The shaft carries a forked link on a gripper's case, swings with it through 58.4° and passes 467 N from the link's two arms into two plain acetal bushes. From the mid-plane, the bushes have a 6.02 mm bore and reach from 8 to 16 mm on each side, and the arms from 16.1 to 23 mm; the front arm has a 6 mm hole with two flats 4.5 mm apart, the rear arm a plain 7.0 mm hole. Nothing may stand out beyond the arms, the pivot gets wet with coolant and is never greased, the shaft goes in from behind, and 600 are needed a year.

Coolant reaches the journal and there is no grease, so the shaft is stainless 303 with a ground surface of 5.99 mm, which runs in the 6.02 mm bushes.

Each arm brings 234 N at about 7.5 mm from the middle of its bush. That bends the 6 mm section to 1,760 / 21 mm³ = 84 MPa, so free-machining stainless is strong enough without hardening.

The rear head is 7.025 mm and knurled, and presses into the 7.0 mm hole. It holds the shaft endways without a screw or clip. At the front, two flats 4.47 mm apart make the shaft turn with the arm, so the sliding stays in the bushes.

The length is 46 mm, flush with both arms. The shaft is turned from bar on a tailstock centre, whose small hole remains in the front end.

The model, in build123d:

```python
"""Outer shaft."""

from build123d import *

LEAD_IN = 0.4  # chamfer at bores, spigots and shaft ends
FORK_W = 46
OUTER_GAP = 32.2
PIN_D, PIN_PLAY = 6, 0.03
PIN_GROUND_D = PIN_D - 0.01  # g6: the jaws stay parallel within half a degree
OUTER_AF = 4.5
CENTRE_D, CENTRE_H = 1.4, 1.2  # centre hole in the front end
OUTER_HEAD_D, PRESS = 7, 0.025  # the outer shaft's head is knurled


def half_section(*points):
    """The outline of a turned piece, from (diameter, z) corners."""
    with BuildSketch(Plane.XZ) as outline:
        with BuildLine():
            Polyline(*[(d / 2, z) for d, z in points], close=True)
        make_face()
    return outline.sketch


def front_flat(at, step):
    """What is milled off a shaft's front end, seen along the flat, with its lead-in."""
    end = FORK_W / 2
    with BuildSketch(Plane.YZ) as cut:
        Polygon((at, step), (PIN_D, step), (PIN_D, end), (at - LEAD_IN, end), (at, end - LEAD_IN), align=None)
    return cut.sketch


def shaft_section(profile):
    return half_section((0, FORK_W / 2 - CENTRE_H), (CENTRE_D, FORK_W / 2), *profile, (0, -FORK_W / 2))


def outer_shaft_profile(stock=0):
    end, step, c = FORK_W / 2, OUTER_GAP / 2, LEAD_IN
    journal, head = PIN_GROUND_D + stock, OUTER_HEAD_D + PRESS
    return [(journal - 2 * c, end), (journal, end - c), (journal, -step), (head, -step - c), (head, c - end), (head - 2 * c, -end)]


HANDS = (Rot(0, 0, 0), Rot(0, 0, 180))  # half a turn apart, for the two flats

with BuildPart() as shaft:
    revolve(shaft_section(outer_shaft_profile()), Axis.Z)
    for hand in HANDS:
        extrude(hand * front_flat((OUTER_AF - PIN_PLAY) / 2, OUTER_GAP / 2), PIN_D, both=True, mode=Mode.SUBTRACT)

result = shaft.part
```
